A robot's head nods on two short pivots, one each side of its neck. Distances run outward from the robot's middle, along the tilt axis.

The neck has a blind seat of 6.04 diameter from 26.6 to 29.5, with a pilot hole behind it for a 2.6 x 16 screw. The head carries a plastic bush of 6.04 bore from 31 to 35, where its 12 mm flange ends. The pivot must stand still in the neck, let the bush turn on it and keep the head from sliding off. It goes in from outside, after the head is in place, through an 11 mm hole in a cover.

The head swings 35 degrees in all. With the drive at its limit, one pivot carries 25 N. Children's hands are damp. Quantity: 60,000 a year.

Strength hardly matters here. From the middle of the bush to the neck is 3.5 mm, so 25 N gives 88 N mm, and the hollow section's 19.8 mm³ sees 4.4 MPa. What counts is a smooth, round journal that does not rust, so I turn it from stainless bar.

The journal is 5.96 in diameter, 0.08 under both bores. It is 8.65 long from the seat's floor, which puts the collar 0.25 clear of the bush's flange, so tightening the screw cannot pinch the head. The collar, 9.5 x 1.4, holds the bush in and still passes the 11 mm hole.

A 2.8 bore takes the screw, which clamps the pivot to the floor of its seat. Journal, shoulder and bore are cut in one chucking and so run true to each other. A 0.4 chamfer leads the end into the bush.

The part in CadQuery (millimetres):

```python
"""Pivot. z = 0 is the floor of its seat, 26.6 from the robot's middle; z points outward."""

import cadquery as cq

PIVOT_D = 6
PIVOT_X = 26.6
HUB_X = 34
PIVOT_LENGTH, COLLAR_D, COLLAR, PIVOT_BORE, PIVOT_CHAMFER = HUB_X + 1.25 - PIVOT_X, 9.5, 1.4, 2.8, 0.4
JOURNAL_D = PIVOT_D - 0.04

pivot = (
    cq.Workplane("XY")
    .circle(JOURNAL_D / 2)
    .extrude(PIVOT_LENGTH)
    .faces("<Z")
    .edges()
    .chamfer(PIVOT_CHAMFER)
    .faces(">Z")
    .workplane()
    .circle(COLLAR_D / 2)
    .extrude(COLLAR)
    .faces(">Z")
    .workplane()
    .hole(PIVOT_BORE)
)

result = pivot
```
